Where the end turns of two phases lie on each other in our 200 V motor, they need a sheet of insulation between them. There are two such places at each end of the stator, so 6,000 sheets a year.

From the shaft axis: the four coils underneath run round between radius 46 and 53. Their legs come out from radius 34.5, each 7.4 mm wide. The legs lie in pairs, 7.5° either side of four lines spaced 90° apart.

The next slots, 22.5° either side of each line, belong to the other phases. Their bundles take up 4.5° each way and must pass freely. On one of the lines a lead up to 2 mm thick may have to come through at radius 40.5. The frame round it all has a 110 mm bore. Everything is varnished afterwards, and thickness here lengthens the winding.

A flat film part, so one stroke of a steel-rule die makes it from 0.5 mm class F laminate, PET film faced with aramid.

The ring from radius 46 to 53 covers the coils' heads, and stays 2 mm inside the frame's bore. Four tongues run in from it to radius 34.5 over the paired legs. A plain wide ring would shut the slots that the other phases still need.

Each tongue spans 34°. That covers both legs with more than 2 mm over at each side, and stops 1° short of the neighbouring bundles. A 3 mm hole at radius 40.5 on each tongue's centreline lets the lead through in the gap between the two legs. All four tongues are alike, so the sheet fits in any quarter turn.

CAD program (FreeCAD, mm):

```python
"""Phase separator. A ring with four tongues, which cover the legs of the coils under it; each has a hole for a lead."""

import math
import FreeCAD as App
import Part
from FreeCAD import Vector

POLES = 4
COIL_FROM = 34.5
HEAD_IN = 46
HEAD_OUT = 53
SEPARATOR_T, TONGUE_ARC, TONGUE_HOLE_R, TONGUE_HOLE_D = 0.5, 34, 40.5, 3


def polar(radius, angle):
    return Vector(radius * math.cos(math.radians(angle)), radius * math.sin(math.radians(angle)), 0)


pitch = 360 / POLES
edges = []
holes = []
for i in range(POLES):
    middle = i * pitch
    start = middle - TONGUE_ARC / 2
    end = middle + TONGUE_ARC / 2
    following = start + pitch
    edges += [
        Part.Arc(polar(COIL_FROM, start), polar(COIL_FROM, middle), polar(COIL_FROM, end)).toShape(),
        Part.LineSegment(polar(COIL_FROM, end), polar(HEAD_IN, end)).toShape(),
        Part.Arc(polar(HEAD_IN, end), polar(HEAD_IN, middle + pitch / 2), polar(HEAD_IN, following)).toShape(),
        Part.LineSegment(polar(HEAD_IN, following), polar(COIL_FROM, following)).toShape(),
    ]
    holes.append(Part.makeCylinder(TONGUE_HOLE_D / 2, SEPARATOR_T, polar(TONGUE_HOLE_R, middle)))

opening = Part.Face(Part.Wire(edges)).extrude(Vector(0, 0, SEPARATOR_T))
separator = Part.makeCylinder(HEAD_OUT, SEPARATOR_T).cut([opening] + holes)

result = separator
Part.show(result)
```
